Two equal ears hold the upper end of a hydraulic cylinder that lifts the digging head of an underwater crawler. They are fixed to a horizontal tube, 60 mm square. The cylinder's pin is 20 mm in diameter, and its axis lies 149 mm ahead of the tube's centre and 74 mm above it. The cylinder's eye is 25 mm wide and turns between the ears. Over the lift's range the cylinder slopes from 7° to 46°, rising toward the pin. If the head jams, it pushes with 20 kN along its axis, shared by both ears. Mud and water surround everything. A year's production takes 80 ears.

Each ear takes 10 kN, and the worst direction is the steepest, 46°, where the force passes about 126 mm from the middle of the ear's root. I cut the ear from 8 mm S355 by laser. Just ahead of the tube it is about 86 mm deep, so 10 kN × 126 mm over 8 × 86²/6 gives 128 MPa.

The ear hooks over the tube's front and top faces. That gives two weld runs at right angles, which resist the turning moment better than one run on the front face, and it locates the ear for welding.

Round the pin the radius is 22 mm, and the pin presses on the hole with 10,000/(20 × 8) = 62 MPa. The finished hole is 20.2 mm, as the program draws it; the laser cuts it to only 19 mm, which leaves metal for the reamer. Both ears are reamed in line after welding, because weld shrinkage would otherwise tilt the holes and jam the pin. The ears are painted with the chassis, and the holes stay bare.

CAD program (CadQuery, mm):

```python
"""Chassis ear, drawn from the side: x runs to the crawler's rear and y up; the tube's centre lies at (305, 542)."""

import math
import cadquery as cq

TUBE = 60
HALF = TUBE / 2
TOWER_TOP = 512
TOP_TUBE_Y = 305
TOP_TUBE_TOP = TOWER_TOP + TUBE
AUGER = (-185, 238)
RAM_PIN = (-10, 167)
RAM_SLOPE = 31
RAM_L = 410
PIN_D = 20
EAR_T = 8
EAR_R = 22


def polar(r, angle, centre=(0, 0)):
    return centre[0] + r * math.cos(math.radians(angle)), centre[1] + r * math.sin(math.radians(angle))


RAM_ROD = (AUGER[0] + RAM_PIN[0], AUGER[1] + RAM_PIN[1])
RAM_BASE = polar(RAM_L, RAM_SLOPE, RAM_ROD)


def block(x, y, z):
    return cq.Workplane("XY").box(x[1] - x[0], y[1] - y[0], z[1] - z[0], centered=False).translate((x[0], y[0], z[0]))


def tight_outline(circles):
    """The outline drawn tight round circles (centre, radius), listed anticlockwise."""
    pairs = list(zip(circles, circles[1:] + circles[:1]))
    ways = [math.degrees(math.atan2(b[1] - a[1], b[0] - a[0]) - math.acos((r - s) / math.dist(a, b))) for (a, r), (b, s) in pairs]
    centre, radius = circles[0]
    outline = cq.Workplane("XY").moveTo(*polar(radius, ways[-1], centre))
    for k, ((a, r), (b, s)) in enumerate(pairs):
        middle = ways[k - 1] + (ways[k] - ways[k - 1]) % 360 / 2
        outline = outline.threePointArc(polar(r, middle, a), polar(r, ways[k], a)).lineTo(*polar(s, ways[k], b))
    return outline.close()


front = TOP_TUBE_Y - HALF
ear = (
    tight_outline([((front - 5, TOWER_TOP + 8), 8), ((front + 40, TOP_TUBE_TOP + 6), 8), (RAM_BASE, EAR_R)])
    .extrude(EAR_T)
    .cut(block((front, front + 2 * TUBE), (TOWER_TOP - 10, TOP_TUBE_TOP), (0, EAR_T)))  # it hooks over the top tube
    .cut(cq.Workplane("XY").moveTo(*RAM_BASE).circle((PIN_D + 0.2) / 2).extrude(EAR_T))
)

result = ear
```
